The robot needs a plate for its type, serial number and electrical data. It sits on the side of the cast base, on a milled flat.

Measured from the centre of the flat, there are four M3 threads at ±19 mm across and ±16 mm up and down. The flat is at least 47 mm wide and 42 mm high about that centre. The button-head screws have heads 5.7 mm across.

The plate carries no load. It must stay readable for the life of the robot in a workshop with oil mist, and people will wipe it with solvent. We make 1,000 robots a year, with one plate on each.

Nothing loads this plate, so it only has to lie flat, resist oil and give as much room for text as the flat allows. I use 0.8 mm aluminium 5052-H32, laser-cut and left bare. The sheet does not rust, and wiping with solvent does not harm it. Ink printed on the bare sheet could come off with the solvent, so the type, serial number and electrical data are laser-engraved into its face, about 0.1 mm deep and clear of the screw heads. That leaves 0.7 mm of sheet under the letters. Each robot has its own serial number, so the program draws the plate before engraving, and the text is cut from that robot's data before the plate is screwed on.

The size is 46 x 40 mm, just inside the flat, so no edge overhangs where a sleeve or a cloth could catch. The corners are rounded to 2 mm.

The four holes are 3.4 mm, which gives the M3 screws 0.2 mm all round for the spread of the tapped holes. They lie 4 mm from the edges, so a 5.7 mm head stays 1.15 mm inside the plate.

CAD program (build123d, mm):

```python
"""Rating plate."""

from collections import namedtuple
from build123d import *

Y = Vector(0, 1, 0)
Holes = namedtuple("Holes", "name way points d depth kind")  # kind: drill, sink, ream, ream through, tap, tap through
CLEAR = {3: 3.4, 4: 4.5, 5: 5.5, 6: 6.6}
BOX_W = 130
RATING_PLATE, RATING_AT = (46, 40, 0.8), Vector(104, BOX_W / 2, 46)
RATING_THREADS = Holes("rating plate", Y, [RATING_AT + (x, 0, z) for x in (-19, 19) for z in (-16, 16)], 3, 5, "tap")

with BuildPart() as plate:
    with BuildSketch():
        RectangleRounded(*RATING_PLATE[:2], 2)
        with Locations(*[(p.X - RATING_AT.X, p.Z - RATING_AT.Z) for p in RATING_THREADS.points]):
            Circle(CLEAR[3] / 2, mode=Mode.SUBTRACT)
    extrude(amount=RATING_PLATE[2])  # each robot's own text is then laser-engraved 0.1 deep, clear of the screw heads

result = plate.part
```
